The dirt bin of a sweeping robot slides in from behind and has to lock by itself, then open to the same hand that pulls it out. The latch slides up and down on the flat rear plate of the bin. Heights count from the floor, on the centre line: two 8 mm guide pins stand at 210 and 250, with flanges that leave 3.3 mm; the plate's finger window is 110 mm wide, from 100 to 134; a coil spring, 6.8 mm across, stands from 166 to 196 on a 12 mm square seat, whose own prong reaches up to 177 inside the coil, and pushes the latch up with 6 N; a slot in the plate, 9 mm wide, gives the coil room. A fixed hook on the frame reaches down to 277.5; its underside rises toward the rear to 283.5, and presses the latch down as the bin goes in. Seals, slope and a full bin push the latch against it with about 75 N. Dust is everywhere. 300 a year.

Fingers already reach into the plate's window, so the latch puts a frame round that window. Its sill stands at 106, 6 mm above the plate's; a hand that hooks in to pull presses it down first.

The tip reaches 282, so it overlaps the hook by 4.5 mm, and the 6 mm stroke frees it with 1.5 mm to spare. Two slots, 8.3 × 14 mm, set that stroke on the 8 mm pins.

Everything lies in one plane, so it is laser cut from 3 mm mild steel, which slides in the 3.3 mm under the flanges. It is tumbled for smooth edges and zinc plated. The stem is 24 mm wide; 75 N at 30 mm beyond the upper pin bends it with 2.25 N m, or 95 MPa where the pin's slot leaves 15.7 × 3² / 6 = 23.6 mm³.

A 12.8 mm slot takes spring and seat, and a prong 4 mm wide and 11 long holds the coil from above.

The part in CadQuery (millimetres):

```python
"""Bin latch, drawn flat: x from the centre line, y the height from the floor, z out from the bin's rear plate.
Slides on that plate, the pull, over whose sill its own stands by the travel; a prong holds the spring."""

import cadquery as cq

PLATE = 3
PULL_WINDOW = (-55, 55, 100, 134)
LATCH_TIP = 282
LATCH_TRAVEL = 6
LATCH_HALF = 12
LATCH_FRAME = 11
LATCH_GUIDES = [(0, 210), (0, 250)]
GUIDE_D = 8
SPRING_Z = 166
SPRING_L = 30
SPRING_SEAT, PRONG_W, PRONG_L = 12, 4, 11  # its seat, screwed to the pull; the prongs of seat and latch, which fill the coil from both ends


def window(u0, u1, v0, v1, r=6):
    return (
        cq.Workplane("XY")
        .moveTo((u0 + u1) / 2, (v0 + v1) / 2)
        .rect(abs(u1 - u0), abs(v1 - v0))
        .extrude(PLATE)
        .edges("|Z")
        .fillet(r)
    )


def shifted(spots, u, v):
    return [(a + u, b + v) for a, b in spots]


u0, u1, sill, lintel = PULL_WINDOW
seat, slot = SPRING_Z + SPRING_L, SPRING_SEAT + 0.8
guides = (
    cq.Workplane("XY")
    .pushPoints(shifted(LATCH_GUIDES, 0, LATCH_TRAVEL / 2))
    .slot2D(GUIDE_D + LATCH_TRAVEL, GUIDE_D + 0.3, 90)
    .extrude(PLATE)
)
latch = (
    window(u0 - LATCH_FRAME, u1 + LATCH_FRAME, sill + LATCH_TRAVEL - LATCH_FRAME, lintel + 2 + LATCH_FRAME)
    .union(window(-LATCH_HALF, LATCH_HALF, lintel, LATCH_TIP, r=2))
    .cut(window(u0, u1, sill + LATCH_TRAVEL, lintel + 2))
    .cut(window(-slot / 2, slot / 2, lintel, seat, r=0.5))
    .union(window(-PRONG_W / 2, PRONG_W / 2, seat - PRONG_L, seat + 2, r=1.5))
    .cut(guides)
)

result = latch
```
